Operators teach our robot by hand and need four buttons right at the tool. Design the body that holds them, between tool face and tool. Datum: the tool face, with heights downward.

Above is an ISO 9409-1-50-4-M6 face: an Ø63 rim 5.3 high, an Ø31.5 recess, four M6 threads on Ø50 at 45°, and a 6 mm pin hole at 0° on that circle. A contact socket in its recess meets an M12 x 1 plug that your part carries on the axis.

Below, at 28, hangs the tool's plate. It has an Ø31.5 recess 3.1 deep and a 6 mm pin 5 proud, at 0° on Ø50. Its four M6 screws pass through your part into the tool face.

The buttons have M10 x 0.75 barrels 7 long and Ø14.5 heads. The tool weighs 4 kg and presses with 55 N at 0.22 m. IP66. We build 100 a year.

It carries the tool, so it is a solid ring rather than a shell: 6061, turned, Ø73 x 28, then drilled from both faces and at each button, and anodised.

A lip 4.5 high fits round the Ø63 rim and centres the ring; it flares to Ø80. With the rim doing that, the pin at Ø50 only has to clock it. Below, a 31.46 spigot 3 long and a 6.02 pin hole do the same for the tool.

The buttons sit 13 below the tool face. The pin holes are 7 deep from each end, and the 10 mm barrels fit between them with 1 and 3 mm of metal. The upper pin hole is milled flat at its bottom: a drill's point would run 1.7 deeper and use up that 1 mm, and water could then pass into the button's hole. Two buttons are at 0° and 180°; the other two stand side by side, 32° apart. Wire holes of 4 lead into the Ø22 bore, under a 6 mm web that takes the M12 plug.

O-ring recesses round the plug above and the bore below keep water out.

The model, in build123d:

```python
"""Teaching ring. z = 0 is the tool face and z points up, so the brief's heights below it are negative here."""

import math
from build123d import *

CLEARANCE = {2.5: 2.9, 3: 3.4, 4: 4.5, 5: 5.5, 6: 6.6, 8: 9}
LEAD_IN = 0.5
PILOT_PLAY = 0.04
SLIP = 0.02
DOWEL_PRESS = 0.02
CORD = 1.5
GLAND_DEPTH = 1.2
SEAM_PLAY = 0.1
ISO_CIRCLE, ISO_M, ISO_RECESS, ISO_RIM, ISO_PIN = 50, 6, 31.5, 63, 6
ISO_PIN_DEPTH = 7
CONTACT_M = 12
CONTACT_THREAD = 6
RING_D, RING_H, RING_COLLAR, RING_BORE, RING_SPIGOT = 73, 28, 80, 22, 3
RING_LIP, RING_FLARE = 4.5, 5
RING_TOP_SEAL, RING_LOW_SEAL = 35, 24
BUTTON_Z, BUTTON_M, BUTTON_PITCH, BUTTON_HEAD, BUTTON_DEPTH, BUTTON_SEAT = -13, 10, 0.75, 14.5, 7, 35.6
BUTTON_WIRE_HOLE = 4
BUTTONS = {"Red": (-106,), "Green": (-74,), "Blue": (180, 0)}
UP = (Align.CENTER, Align.CENTER, Align.MIN)
DOWN = (Align.CENTER, Align.CENTER, Align.MAX)
OVER = Rot(180, 0, 0)


def broken(outline):
    """The corners of a half section (radius, height); a third number chamfers that corner."""
    points = []
    for before, here, after in zip(outline[-1:] + outline[:-1], outline, outline[1:] + outline[:1]):
        for other in (before, after) if len(here) > 2 else ():
            share = here[2] / math.dist(here[:2], other[:2])
            points.append(tuple(a + (b - a) * share for a, b in zip(here[:2], other[:2])))
        if len(here) == 2:
            points.append(here)
    return points


def section(outline):
    """A half section, ready to revolve about z."""
    return Face(Wire.make_polygon([(r, 0, z) for r, z in broken(outline)]))


def gland(bore):
    """The radius of a recess that holds an O-ring by its outside."""
    return bore / 2 + CORD + 0.2


def drilled(d, depth):
    """A hole down from each of the current locations."""
    Cylinder(d / 2, depth, align=DOWN, mode=Mode.SUBTRACT)


def radial(angle, r, z):
    """A place on a barrel, with z pointing outward."""
    return Rot(0, 0, angle) * Pos(r, 0, z) * Rot(0, 90, 0)


def iso_screws():
    return PolarLocations(ISO_CIRCLE / 2, 4, 45)


def teaching_ring_outline(bore=CONTACT_M):
    spigot, end, upper, lower = (ISO_RECESS - PILOT_PLAY) / 2, -RING_H - RING_SPIGOT, gland(RING_TOP_SEAL), gland(RING_LOW_SEAL)
    seal, web = end - SEAM_PLAY + GLAND_DEPTH, -GLAND_DEPTH - CONTACT_THREAD
    return [(RING_BORE / 2, seal), (lower, seal), (lower, end), (spigot, end, LEAD_IN), (spigot, -RING_H), (RING_D / 2, -RING_H, LEAD_IN), (RING_D / 2, -RING_FLARE),
            (RING_COLLAR / 2, 1), (RING_COLLAR / 2, RING_LIP, LEAD_IN), (ISO_RIM / 2, RING_LIP, LEAD_IN), (ISO_RIM / 2, 0), (upper, 0), (upper, -GLAND_DEPTH),
            (bore / 2, -GLAND_DEPTH), (bore / 2, web), (RING_BORE / 2, web)]


with BuildPart() as part:
    revolve(section(teaching_ring_outline()), Axis.Z)
    with iso_screws():
        drilled(CLEARANCE[ISO_M], RING_H)
    for place, more in ((Pos(ISO_CIRCLE / 2, 0, 0), -DOWEL_PRESS), (Pos(ISO_CIRCLE / 2, 0, -RING_H) * OVER, SLIP)):
        with Locations(place):
            drilled(ISO_PIN + more, ISO_PIN_DEPTH)
    with Locations(*[radial(a, BUTTON_SEAT, BUTTON_Z) for angles in BUTTONS.values() for a in angles]):
        Cylinder(BUTTON_HEAD / 2 + 0.25, RING_D, align=UP, mode=Mode.SUBTRACT)
        drilled(BUTTON_M, BUTTON_DEPTH + 1.5)
        drilled(BUTTON_M - BUTTON_PITCH, BUTTON_DEPTH + 3)
        drilled(BUTTON_WIRE_HOLE, BUTTON_SEAT - RING_BORE / 4)

result = part.part
```
